Where a robot joint turns, a rubber band on one link seals against the aluminium housing of the next, and this ring gives the band's lip a smooth greased track; 8,000 are made a year. Measured from the seam's middle plane, the housing's end face lies at 7.7 mm and is 150 mm across, its bore is 143 mm down to 11.7 mm with a 0.6 mm chamfer at the mouth, and a flange neck of 118 mm turns inside. The lip touches at a radius of 74.1 to 74.6 mm, reaches to 6.8 mm when free and should be squeezed 0.3 mm, while it slides at up to 160 mm/s among flour and splashes.

The lip must run on something smoother than a coated casting. At 8,000 a year a moulded ring is cheaper than a turned one, and glass-filled PBT is stiff enough in thin sections.

The track lies 6.5 mm from the seam's plane, which squeezes the lip by 0.3 mm. It is the face of a 1.2 mm brim that rests on the housing's end and reaches out to its full 150 mm. Inside the track the face steps back 0.15 mm, so only the track touches.

A spigot 3.8 mm long enters the bore with 0.25 mm all round for a bead of adhesive, which also seals behind the ring. It ends 0.2 mm short of the bore's floor, so the brim seats first. Both inside corners have a 0.7 mm radius; the housing's chamfer clears the outer one.

An inner web about 2 mm thick narrows the opening to 119.2 mm, 0.6 mm clear of the turning neck.

The model, in build123d:

```python
"""Large wear ring."""

import math
from build123d import *

GEAR_RATIO = 101
GEAR_EFFICIENCY = 0.75
CLAMP_BAND = 13
WRIST_BAND = 7
BAND_SUNK = 1
RIDGE_HEIGHT = 3.5
LAND_RELIEF = 0.2
PILOT = 1.5
WEAR_RING = 4
WEAR_TRACK = 1.2
WEAR_BOND = 0.25
WEAR_FILLET = 0.7
BEARING_LIP = 1.5
BEARING_BOSS = 6
BEARING_PROUD = 0.15
BOARD_LIFT = 20
LINING_WIDTH = 4
LINING_FRICTION = 0.35
PLUNGER_OUT = 2
ENCODER_WIDTH = 6.6
CARRIER_WIDTH = 8


class Track:
    """An absolute encoder ring: a master track of so many pole pairs round a nonius track of one pair fewer, and the chip that reads both."""

    def __init__(self, chip, pairs, pole):
        self.chip, self.pairs, self.outer = chip, pairs, round(pairs * pole / math.pi + 1.5, 1)
        self.inner = self.outer - ENCODER_WIDTH


class Size:
    """One size of joint. Heights run from the seam's middle plane into the housing."""

    def __init__(self, **sizes):
        vars(self).update(sizes)
        self.band = CLAMP_BAND if self.teeth else WRIST_BAND
        self.port_r, self.room_r, self.band_r = self.r - 0.7, self.r - self.wall, self.r - BAND_SUNK
        self.ridge_r, self.throat_r, self.clamp_screw_r = self.r - 12.5, self.r - 21, self.r - 8
        self.neck_r = self.ridge_r - RIDGE_HEIGHT if self.teeth else self.ring_r + 4
        self.journal_r, self.bearing_r, self.bearing_w = self.bearing[0] / 2, self.bearing[1] / 2, self.bearing[2]
        self.collar_r, self.seal_r, self.seal_w = self.seal[0] / 2, self.seal[1] / 2, self.seal[2]
        self.pilot_r, self.spigot_r, self.sleeve_r = self.flex_r + 1, self.journal_r + 1.5, self.journal_r + 5.5
        self.hub_r, self.lead_r, self.solenoid_r = self.sleeve_r + 0.3 + LINING_WIDTH, self.stator_r - 3, self.star_r + PLUNGER_OUT
        self.tube_r, self.tube_bore, self.tube_journal_r = self.tube[0] / 2, self.tube[0] - 2 * self.tube[1], self.tube_bearing[0] / 2
        self.mouth, self.tube_screw_r = self.band / 2 + WEAR_TRACK, self.bearing_r + 3.5
        self.dish = LAND_RELIEF if self.teeth else -0.5
        self.front_bearing = self.flange + PILOT - self.bearing_w
        self.wave = self.flange + PILOT + 1
        self.shoulder = self.flange + self.gear_length
        self.race = self.shoulder - self.brim - self.race_length
        self.seal_face, self.stator = self.shoulder + 0.3, self.shoulder + self.seal_w + 2
        self.stator_end = self.stator + self.stator_length
        self.bulkhead = self.stator_end + 4
        self.deck = self.bulkhead + self.web
        self.rear_bearing = self.deck - BEARING_LIP - self.bearing_w
        self.boss, self.boss_r = self.rear_bearing + BEARING_PROUD, self.bearing_r + BEARING_BOSS
        self.board, self.pillar_r = self.deck + BOARD_LIFT, self.board_r - CARRIER_WIDTH / 2
        self.post_angles = [(k + 0.5) * 360 / self.posts for k in range(self.posts)]
        self.rated = math.floor(self.torque_constant * self.motor_amps * GEAR_RATIO * GEAR_EFFICIENCY)
        self.clutch_newtons = 1000 * self.slip / GEAR_RATIO / (LINING_FRICTION * (2 * self.hub_r - LINING_WIDTH))


LARGE = Size(name="Large", r=75, posts=6, post_r=66, wall=4, web=5, teeth=24, flange=12,
             gear=32, gear_r=71, gear_length=44, race_length=26, brim=3.5, ring_r=55, flex_r=41, wave_w=13, gear_grams=2970,
             gear_screw=(5, 40), gear_screw_r=66, ring_screw=(5, 16), ring_screw_r=50, wave_screw=(3, 16),
             stator_r=47, stator_length=48, rotor_r=29, rotor_seat_r=21, motor_grams=1430, bearing=(35, 47, 7), bearing_type=61807, bearing_grams=29, seal=(50, 62, 7),
             shaft_bore=26.5, tube=(25.4, 1.6), tube_bearing=(25, 32, 4), star_r=37, arms=4, arm_fillet=7, star_strip=0.85, slip=415,
             waves=4, wave_strip=0.5, preload=80, retainer_screw=(2, 10), board_r=69.5, sink=(-27, 27, 41, 62), pillars=(21, 57, 123, 201, 255, 321),
             motor_track=Track("iC-MU150", 64, 1.5), output_track=Track("iC-MU200", 32, 2),
             peak=330, speed=120, torque_constant=0.22, motor_amps=16, motor_wire="AWG14", fuse=None, motor_pins=(3, 4, 2), power_pins=(2, 1))


def broken(points):
    """An outline in which each (r, z, c) is a corner chamfered by c. A negative c stays: it rounds its corner."""
    outline = []
    for before, (r, z, *chamfer), after in zip(points[-1:] + points[:-1], points, points[1:] + points[:1]):
        if chamfer and chamfer[0] > 0:
            for other in (before, after):
                share = chamfer[0] / math.dist((r, z), other[:2])
                outline.append((r + (other[0] - r) * share, z + (other[1] - z) * share))
        else:
            outline.append((r, z, *chamfer))
    return outline


def section(points, plane=Plane.XZ):
    outline = broken(points)
    with BuildSketch(plane) as sketch:
        Polygon(*[corner[:2] for corner in outline], align=None)
        for r, z, radius in (corner for corner in outline if len(corner) > 2):
            fillet(sketch.vertices().sort_by_distance((r, z, 0))[0], -radius)
    return sketch.sketch


def wear_ring_outline(size):
    """It is bonded into the housing's mouth by a closed bead, which seals behind it. Its brim is the track of the band's lip."""
    bore, seat, track, back = size.neck_r + 0.6, size.gear_r + 0.5 - WEAR_BOND, size.band / 2, size.mouth + WEAR_RING - 0.2
    return [(bore, track + 0.15), (size.band_r - 0.2, track + 0.15), (size.band_r + 0.1, track), (size.r, track), (size.r, size.mouth),
            (seat, size.mouth, -WEAR_FILLET), (seat - 0.05, back, 0.4), (seat - 1.4, back), (seat - 1.6, size.mouth + 1, -WEAR_FILLET), (bore, size.mouth + 1)]


size = LARGE

with BuildPart() as part:
    revolve(section(wear_ring_outline(size)), Axis.Z)

result = part.part
```
